A robot's forearm hangs on a long hub, which a gear unit carries at its rear. The gear's bearing can't take the whole moment, so the hub needs a second support further out. This part provides it.

From the elbow's front face (z = 0, forward):

- Eight M5 threads on a 128 circle in that face.
- Inside: a fixed plate, 107.7 across, to z = 14; the gear's flange, 107 across, to z = 24; on it the heads of its screws, which reach 104.5 across, to z = 29; its body, 86 across, to z = 56; then the turning hub, 64 across.
- A ball bearing, 65 x 85 x 10, sits on the hub at z = 150 to 160. Its outer ring must slide. The hub's flange, 144 across, turns from z = 162 on.
- The M5 screws are tightened last, by a straight key through that flange; their heads are 8.5 across.
- A 6 mm zeroing pin enters from the front at radius 48, at an angle midway between two of the threads.

The bearing pushes sideways with up to 2.6 kN. 40 a year.

The load is a side force at the far end of a tube: 2.6 kN x 155 mm = 403 N m at the flange. A tube of 118 over 108 has a modulus of 48,000 mm³, so it sees 8 MPa. 6061 is ample, and light at the elbow. It is turned from hollow bar in two chuckings.

The rear bore of 108 clears the plate by 0.3 mm, so the plate doesn't centre the housing. The hub's bearing does that, and then the screws are tightened. This keeps the two supports from fighting each other.

Outside, 118 leaves the screw heads on the 128 circle just clear. Further forward the tube narrows to 106 outside and 80 inside, since only the hub is left within. The whole is 160 long, 2 short of the hub's flange.

The bearing's seat is 85 across and 10.5 deep, which gives the sliding ring 0.5 mm. The flange is 138 x 10. A reamed hole, 8 deep, takes the zeroing pin in the front face.

The part in CadQuery (millimetres):

```python
"""Roll housing."""

import math
import cadquery as cq


class ZERO:
    pin = 6  # diameter of the zeroing pin
    roll = 48  # radius at which it enters this part


LEAD = 0.5  # lead-in chamfer
FLOAT = 0.5  # end play of a bearing's loose outer ring
POINT = 140  # drill point angle
CLEAR = {3: 3.4, 4: 4.5, 5: 5.5, 6: 6.6, 8: 9, 10: 11, 12: 13.5, 16: 17.5, 20: 22}


class BEARING_6813:
    d = 85
    width = 10


class ROLL_PLATE:
    d = 108


class ROLL_HOUSING:  # its bearing centres it before the screws are tightened
    flange = 138
    flange_t = 10
    d = 118
    length = 160
    nose = 106
    bore = 80
    step = 52
    bolts = (8, 128, 5)


def reamer(d, depth):
    """What a reamed blind hole takes away, with the deeper hole of the drill that goes before."""
    core, end = math.floor(d) - 0.2, depth + 1.5
    tip = core / 2 * math.tan(math.radians(90 - POINT / 2))
    return (
        cq.Workplane("XZ")
        .polyline([(0, 0), (d / 2, 0), (d / 2, -depth), (core / 2, -depth), (core / 2, -end), (0, -end - tip)])
        .close()
        .revolve(360, (0, 0), (0, 1))
    )


NOSE_SEAT = ROLL_HOUSING.length - BEARING_6813.width
ROLL_HOUSING_OUTLINE = [
    (ROLL_PLATE.d / 2, 0), (ROLL_HOUSING.flange / 2, 0), (ROLL_HOUSING.flange / 2, ROLL_HOUSING.flange_t), (ROLL_HOUSING.d / 2, ROLL_HOUSING.flange_t), (ROLL_HOUSING.d / 2, ROLL_HOUSING.step),
    (ROLL_HOUSING.nose / 2, ROLL_HOUSING.step + 20), (ROLL_HOUSING.nose / 2, ROLL_HOUSING.length), (BEARING_6813.d / 2, ROLL_HOUSING.length), (BEARING_6813.d / 2, NOSE_SEAT - FLOAT),
    (ROLL_HOUSING.bore / 2, NOSE_SEAT - FLOAT), (ROLL_HOUSING.bore / 2, ROLL_HOUSING.step + 20), (ROLL_PLATE.d / 2, ROLL_HOUSING.step - 10),
]

body = (
    cq.Workplane("XZ")
    .polyline(ROLL_HOUSING_OUTLINE)
    .close()
    .revolve(360, (0, 0), (0, 1))
)

# lead-in chamfers: both ends, then the upper rim of the flange
body = body.faces("<Z or >Z").edges().chamfer(LEAD)
body = (
    body.edges("%CIRCLE")
    .filter(lambda e: e.radius() > ROLL_HOUSING.flange / 2 - 0.01 and e.Center().z > ROLL_HOUSING.flange_t - 0.01)
    .chamfer(LEAD)
)

# screws
count, circle, screw = ROLL_HOUSING.bolts
screws = (
    cq.Workplane("XY")
    .polarArray(circle / 2, 180 / count, 360, count)
    .circle(CLEAR[screw] / 2)
    .extrude(ROLL_HOUSING.flange_t)
)

# zero pin
zero_pin = reamer(ZERO.pin, 8).translate((0, ZERO.roll, ROLL_HOUSING.length))

result = body.cut(screws).cut(zero_pin)
```
